A winch servo reads its position from a potentiometer, and this gear turns the potentiometer's shaft. The shaft is 3 mm across, 2.4 mm over its flat, and the flatted end stands 1.9 mm above a shoulder, which is the datum. The gear needs 40 teeth of module 0.3 and meshes at 7.54 mm with a 10-tooth acetal pinion, shift +0.4, that spans 0.15 to 2.45. A fixed plate lies at -0.3. Another pinion turns overhead at 2.25, 1.5 mm off the axis, and posts stand 6.6 mm from the shaft's axis. Load is next to nothing, but any slack on the shaft shows up as a wandering sail. The gear is pushed on by hand tool, once. 10,000 a year, in a damp hull at -10 to 60 °C.

Slack is the enemy here, not load. Acetal moulds fine teeth accurately, hardly swells in damp, and has enough spring to grip a shaft.

The bore copies the shaft's flatted section but is smaller: 0.04 mm on the diameter and 0.1 mm across the flat. It is tightest across the flat, because play there would let the gear rock. A 0.3 mm chamfer at the lower end starts it on the shaft.

The teeth are 1.4 mm wide and sit on a hub 5.4 mm across and 0.6 mm tall, which rests on the shoulder. The hub lifts the teeth to the pinion's middle and lengthens the bore to 2.0 mm. The top then stays 0.25 mm below the pinion overhead. A profile shift of -0.4 matches the mating pinion and gives a tip circle of 12.36 mm, about 0.4 mm clear of the posts.

The model, in build123d:

```python
"""Sensor gear."""

import math
from collections import namedtuple
from functools import partial
from build123d import *

Gear = namedtuple("Gear", "module teeth shift thinning", defaults=(0.02,))
PRESSURE_ANGLE = 20


def tip_d(gear):
    return gear.module * (gear.teeth + 2 + 2 * gear.shift)


LEAD_IN = 0.3
KEYED_PRESS = 0.04
SENSOR_WHEEL = Gear(0.3, 40, -0.4)
FINE_WHEEL_T = 1.4
SENSOR_HUB_D = 5.4
SENSOR_HUB_L = 0.6
FLAT_PRESS = 0.06
POT_SHAFT_D = 3
POT_FLAT = 2.4
UP = (Align.CENTER, Align.CENTER, Align.MIN)


def involute(a):
    return math.tan(a) - a


def flank_point(gear, r, tooth, side, grow=0.0):
    """Where a tooth's flank crosses the radius r; tooth 0 lies on +x, and grow makes it thicker on each side."""
    pitch_r, angle = gear.module * gear.teeth / 2, math.radians(PRESSURE_ANGLE)
    half = (math.pi / 2 + 2 * gear.shift * math.tan(angle)) / gear.teeth + (grow - gear.thinning / 2) / pitch_r
    half += involute(angle) - involute(math.acos(min(pitch_r * math.cos(angle) / r, 1)))
    turn = 2 * math.pi * tooth / gear.teeth + side * half
    return r * math.cos(turn), r * math.sin(turn)


def gear_outline(gear):
    """Involute teeth, one of them on +x."""
    tip_r = tip_d(gear) / 2
    root_r = tip_r - 2.25 * gear.module
    start_r = max(root_r, gear.module * gear.teeth / 2 * math.cos(math.radians(PRESSURE_ANGLE)))
    on_flank = partial(flank_point, gear)
    radii = [start_r + (tip_r - start_r) * part for part in (0, 0.1, 0.3, 0.6, 1)]
    with BuildSketch() as outline:
        with BuildLine():
            for tooth in range(gear.teeth):
                Spline([on_flank(r, tooth, -1) for r in radii])
                RadiusArc(on_flank(tip_r, tooth, -1), on_flank(tip_r, tooth, 1), -tip_r)
                Spline([on_flank(r, tooth, 1) for r in radii[::-1]])
                if root_r < start_r:
                    Line(on_flank(start_r, tooth, 1), on_flank(root_r, tooth, 1))
                    Line(on_flank(root_r, tooth + 1, -1), on_flank(start_r, tooth + 1, -1))
                RadiusArc(on_flank(root_r, tooth, 1), on_flank(root_r, tooth + 1, -1), -root_r)
        make_face()
    return outline.sketch


def flatted(d, across, less=0.0):
    """The section of a shaft with a flat on +x; less makes it smaller."""
    with BuildSketch() as section:
        Circle((d - less) / 2)
        with Locations((across - d / 2 - less / 2, 0)):
            Rectangle(d, d, align=(Align.MIN, Align.CENTER), mode=Mode.SUBTRACT)
    return section.sketch


with BuildPart() as wheel:
    Cylinder(SENSOR_HUB_D / 2, SENSOR_HUB_L, align=UP)
    extrude(Pos(0, 0, SENSOR_HUB_L) * gear_outline(SENSOR_WHEEL), FINE_WHEEL_T)
    extrude(flatted(POT_SHAFT_D, POT_FLAT - FLAT_PRESS, KEYED_PRESS), SENSOR_HUB_L + FINE_WHEEL_T, mode=Mode.SUBTRACT)
    chamfer(wheel.faces().sort_by(Axis.Z)[0].inner_wires()[0].edges(), LEAD_IN)

result = wheel.part
```
